On a gantry's moving bridge this part holds up the arm to which an energy chain's travelling end is fixed. Measured from the lower of two M6 threads in the bridge's upright flank, to the rear and up, the other thread is at -7.5/+42.5 mm; the arm, 40 mm wide and 15 mm thick, is centred at +40.5 mm with its underside at +176 mm, and takes two M5 screws 29 mm apart at mid-thickness. The arm must be able to sit up to 15 mm lower, to set the chain's height. The top of the carriage that bears the bridge lies 8 mm below the datum, and a motor stands in front, its rear at -48 mm from +87 mm upward. Chain, arm and leads weigh about 1 kg, centred 77 mm out from the flank, and are accelerated at up to 45 m/s² fore and aft. An earth lead needs an M4 screw here; 150 a year.

Everything bolts to one flat flank, so a flat plate is enough, and at 150 a year laser cutting needs no tooling. I take 8 mm 6061-T6.

The foot is broad and spans both M6 screws. Its lower edge stays 2 mm above the carriage. From there a neck 30 mm wide rises at the rear, well behind the motor, to a head as wide as the arm. Radii of 5 mm ease the two inner corners.

The load hardly tests it: 10 N of weight at 77 mm is 0.8 N m, which bends the 30 x 8 mm neck at about 2.4 MPa, and 45 N fore and aft twists it with 3.5 N m, at about 7 MPa. Acting at the arm, 135 mm above the foot, the same 45 N also bends the neck edgewise with 6.1 N m, at about 5 MPa.

The arm's M5 screws pass through upright slots with 15 mm of travel, so the chain's height can be set at assembly. The slots and holes are milled after cutting. An M4 thread in the foot takes the earth lead.

The part in CadQuery (millimetres):

```python
"""X post. x runs to the rear and y up, with the lower M6 screw at (141.5, 88); z = 0 lies on the bridge's flank."""

import cadquery as cq

ADAPTER_TOP = 136.5
ADAPTER_PORTS = [(134, 130.5), (141.5, 88)]
POST_T, POST_FOOT_Y, POST_FOOT_Z, POST_NECK_Y, POST_HEAD_Z, POST_ROOT_R = 8, 95, 82, 172, 247, 5
ARM_W = 40
X_ARM_Y = 182
X_ARM_Z = 264
X_ARM_T = 15
ARM_SCREW_PITCH, ARM_ADJUST = 29, 15
POST_EARTH = (112, 112)
CLEARANCE = {3: 3.4, 4: 4.5, 5: 5.5, 6: 6.6, 8: 9}
SIDES = (-1, 1)

ARM_SCREWS = [(X_ARM_Y + side * ARM_SCREW_PITCH / 2, X_ARM_Z + X_ARM_T / 2) for side in SIDES]

front, rear, top = X_ARM_Y - ARM_W / 2, X_ARM_Y + ARM_W / 2, X_ARM_Z + X_ARM_T

post = (
    cq.Workplane("XY")
    .polyline([
        (POST_FOOT_Y, POST_FOOT_Z),
        (rear, POST_FOOT_Z),
        (rear, top),
        (front, top),
        (front, POST_HEAD_Z),
        (POST_NECK_Y, POST_HEAD_Z),
        (POST_NECK_Y, ADAPTER_TOP),
        (POST_FOOT_Y, ADAPTER_TOP),
    ])
    .close()
    .extrude(POST_T)
    .edges("|Z")
    .edges(cq.selectors.BoxSelector(
        (POST_NECK_Y - 1, ADAPTER_TOP - 1, 0),
        (POST_NECK_Y + 1, POST_HEAD_Z + 1, POST_T),
    ))
    .fillet(POST_ROOT_R)
)

post = (
    post.faces(">Z")
    .workplane(origin=(0, 0, 0))
    .pushPoints([(y, z - ARM_ADJUST / 2) for y, z in ARM_SCREWS])
    .slot2D(ARM_ADJUST + CLEARANCE[5], CLEARANCE[5], 90)
    .cutThruAll()
)

# adapter screws
post = post.faces(">Z").workplane(origin=(0, 0, 0)).pushPoints(ADAPTER_PORTS).hole(CLEARANCE[6])

# earth thread
post = post.faces(">Z").workplane(origin=(0, 0, 0)).pushPoints([POST_EARTH]).hole(4)

result = post
```
